Eight M8 screws hold a robot's arm on its shoulder hub, and their heads would sink into the arm. I need something to go under them.

The arm is cast aluminium A356-T6, which yields at about 200 MPa. The heads sit at the bottom of a round recess, 70 mm across and 40 mm deep, on a flat floor. The screws stand on a 52 mm circle, evenly spaced. Their heads are 13 mm across, and each is tightened to about 17 kN. The joint carries a torque that reverses several times a second, so the preload must not fade.

A sealed cap keeps the recess dry. It reaches 7 mm into the recess from the outside. We fit three in each robot, 900 a year.

Directly under a head, 17 kN acts on the ring between 13 and 9 mm: 17 000/69 = 246 MPa. That is more than the casting bears, so the screws would slowly lose their preload.

A 3 mm steel plate spreads each load to a patch about 19 mm across, cut off slightly by the ring's edges. The pressure on the aluminium drops to roughly 85 MPa. The patches of neighbouring screws just fail to touch, as the screws are 20 mm apart, so a thicker plate would gain less and less.

One ring for all eight screws can't turn or get lost as loose washers do. It is 68 mm outside, which leaves 1 mm all round in the recess, and 36 mm inside. The holes are 9 mm. S355 is laser-cut to shape in one step and zinc-plated.

The model, in OpenSCAD:

```openscad
// Clamp ring. Spreads the load of the eight arm screws over the casting.

$fn = 96;

CLEAR_8 = 9;
HUB_CIRCLE = 52;
ARM_RECESS = 70;
CLAMP_T = 3;

module circle_of(count, diameter, start = 0) {
    for (k = [0 : count - 1])
        rotate(start + k * 360 / count)
            translate([diameter / 2, 0])
                children();
}

linear_extrude(CLAMP_T)
    difference() {
        circle(ARM_RECESS / 2 - 1);
        circle(HUB_CIRCLE / 2 - 8);
        circle_of(8, HUB_CIRCLE, 22.5)
            circle(CLEAR_8 / 2);
    }
```
